- Keeps a soft sealing disc in the moving holder of a water check valve, for good: the two are never taken apart.
- Datum: the end face of the holder's 8 mm hub, with depth positive into the holder.
- Holder: acetal, with a socket 5 mm across and 2.7 mm deep in the hub.
- Disc: 24.4 mm across, hole 7.8 mm; it stands 0.3 mm proud of the hub and should be nipped by that much.
- Seat: the valve's 22 mm bore surrounds this part when shut, and water flows past it toward the disc.
- Load: at rated flow, 1.4 bar behind the disc would pull it off with 58 N.
- Water to 70 °C.
- Two per valve, so 40,000 a year.

A joint that is never opened, between small parts in an acetal socket, suits an ultrasonic weld, so this part is moulded in acetal too.

The button is 17 mm across. It covers the disc's inner edge by 4.6 mm all round and leaves 2.5 mm to the seat's bore. It is 2.6 mm thick, and its front tapers to an 11 mm flat to part the flow. Its back lands on the hub and so nips the disc by the 0.3 mm it stands proud.

The plug has a tip 4.9 mm across that finds the socket. Above it, 1.3 mm of length is 5.4 mm across, 0.4 oversize, and melts into the wall as a shear joint. The plug ends 0.5 mm short of the socket's floor, which leaves room for melt. It is cored 2.5 mm to keep the wall even; the section left, 14.7 mm², carries 58 N at 4 MPa.

The part in CadQuery (millimetres):

```python
"""Disc retainer. The end face of the holder's hub lies at z = SEAT_LIP, not at 0; +z runs into the holder."""

import cadquery as cq

SEAT_LIP = 11.3
BUTTON_D, BUTTON_T, BUTTON_FLAT = 17, 2.6, 11
SOCKET_D, SOCKET_L, WELD_L, WELD_STOCK = 5, 2.7, 1.3, 0.4  # ultrasonic shear joint: this much of the button's plug is oversize, and melts


def section(*points):
    """Half the section of a round piece about z, from (diameter, z) points."""
    return cq.Workplane("XZ").polyline([(d / 2, z) for d, z in points]).close()


end = SEAT_LIP + SOCKET_L - 0.5
button = section(
    (0, SEAT_LIP - BUTTON_T),
    (BUTTON_FLAT, SEAT_LIP - BUTTON_T),
    (BUTTON_D, SEAT_LIP - 1),
    (BUTTON_D, SEAT_LIP),
    (SOCKET_D + WELD_STOCK, SEAT_LIP),
    (SOCKET_D + WELD_STOCK, SEAT_LIP + WELD_L),
    (SOCKET_D - 0.1, SEAT_LIP + WELD_L + 0.2),
    (SOCKET_D - 0.1, end),
    (SOCKET_D / 2, end),
    (SOCKET_D / 2 - 0.1, SEAT_LIP),
    (0, SEAT_LIP),
).revolve(360, (0, 0), (0, 1))

result = button
```
